Each wheel pod of a pipe crawler leans on a fore-and-aft hinge. This part is the moving half at one end of a pod. Datum: the hinge axis and the outer face of the chassis end plate.
- The plate is 7 mm thick, with a 22.4 mm bore.
- An M4 stud with a 12 mm washer stands out of it, 16.5 mm from the axis. Seen from the pod, it travels between 18° and 46° off upright, to the left at some corners and to the right at others. Stop it at 46°.
- The stud's 14 × 16 × 3 mm anchor, flush with the plate's inner face, overlaps the bore's upper half.
- A key joins you to the pod, centred 5 mm below the axis: 15 × 6 mm outside, narrowing at 45° to 10 × 6 mm at the datum face.
- A 65 mm tyre with 3 mm shoulders runs alongside: side 23 mm from the axis, axle 24 mm below it and 28.5 mm behind the datum face. Clear it by 2 mm.

Hold 1.4 N m when clamped, in damp and grit. 40 a year.

The stud may stand on either side, so I make the part symmetrical about its upright and one shape serves every corner. A 4.5 mm slot runs 45° each way at 16.5 mm radius, and its end is the stop.

A 22 mm trunnion turns in the bore and ends flush with the plate's inner face. The upper half of its tip is cut back 3.5 mm to pass the stud's anchor.

Holding 1.4 N m on two faces at a friction of 0.2 takes 1.4 / (2 × 0.2 × 0.0165) = 210 N. On the 60 mm² or so that the slot leaves under the washer, that is 3.5 MPa.

The plate is a 4 mm thick, 50 mm disc, which carries the whole washer. Flats 42 mm apart and 2.5 mm bevels on their rear edges clear the tyre.

It is PETG, printed solid on its outer face. The trunnion then stands upright, and the clamp squeezes the layers together. The key's opening has 0.2 mm of play.

The model, in build123d:

```python
"""Bracket. Origin on the camber axis, in the face that shows; the trunnion points along +z."""

from build123d import *

PUSH_FIT = 0.2
LEAD_IN = 0.4
BRACKET_D, BRACKET_W, BRACKET_T = 50, 42, 4
TYRE_RELIEF = 2.5  # the flats' rear edges are bevelled, so that the tyres pass at over 2 mm
SLOT_R, SLOT_W, SLOT_SPAN = 16.5, 4.5, 90
BACKING_T = 3
KEY_W, KEY_H, KEY_DROP, KEY_PROUD = 15, 6, 5, 0.5
KEY_HEAD = 1.5
KEY_SHANK = 10
KEY_GRIP = 10
TRUNNION_D = 22
POD_PLAY = 0.5
END_T = 7
ON_BASE = (Align.CENTER, Align.CENTER, Align.MIN)


def key_outline(play):
    """The pivot key from above: its head, two 45 degree shoulders that seat in the bracket, and its shank."""
    seat, tip = KEY_HEAD + (KEY_W - KEY_SHANK) / 2, BRACKET_T + END_T + POD_PLAY + KEY_GRIP
    head, shank = (KEY_W + play) / 2, (KEY_SHANK + play) / 2
    half = [(head, -KEY_PROUD), (head, KEY_HEAD - play / 2), (shank, seat - play / 2), (shank, tip)]
    return half + [(-x, z) for x, z in half[::-1]]


with BuildPart() as bracket:
    with BuildSketch():
        Circle(BRACKET_D / 2)
        Rectangle(BRACKET_W, BRACKET_D, mode=Mode.INTERSECT)
        with BuildLine(mode=Mode.PRIVATE):
            arc = CenterArc((0, 0), SLOT_R, 90 - SLOT_SPAN / 2, SLOT_SPAN)
        SlotArc(arc, SLOT_W, mode=Mode.SUBTRACT)
    extrude(amount=BRACKET_T)
    # Relief for the tyre
    with BuildSketch(Plane.XZ):
        with Locations((0, BRACKET_T)), GridLocations(BRACKET_W, 0, 2, 1):
            RegularPolygon(TYRE_RELIEF, 4)
    extrude(amount=BRACKET_D / 2, both=True, mode=Mode.SUBTRACT)
    # Trunnion; the upper half of its tip is left out for the backing plate
    Cylinder(TRUNNION_D / 2, BRACKET_T + END_T, align=ON_BASE)
    chamfer(bracket.edges().sort_by(Axis.Z)[-1], LEAD_IN)
    with Locations((0, 0, BRACKET_T + END_T)):
        Box(TRUNNION_D, TRUNNION_D, BACKING_T + POD_PLAY, align=(Align.CENTER, Align.MIN, Align.MAX), mode=Mode.SUBTRACT)
    with BuildSketch(Plane.XZ.offset(KEY_DROP)):
        Polygon(*key_outline(PUSH_FIT), align=None)
    extrude(amount=(KEY_H + PUSH_FIT) / 2, both=True, mode=Mode.SUBTRACT)

result = bracket.part
```
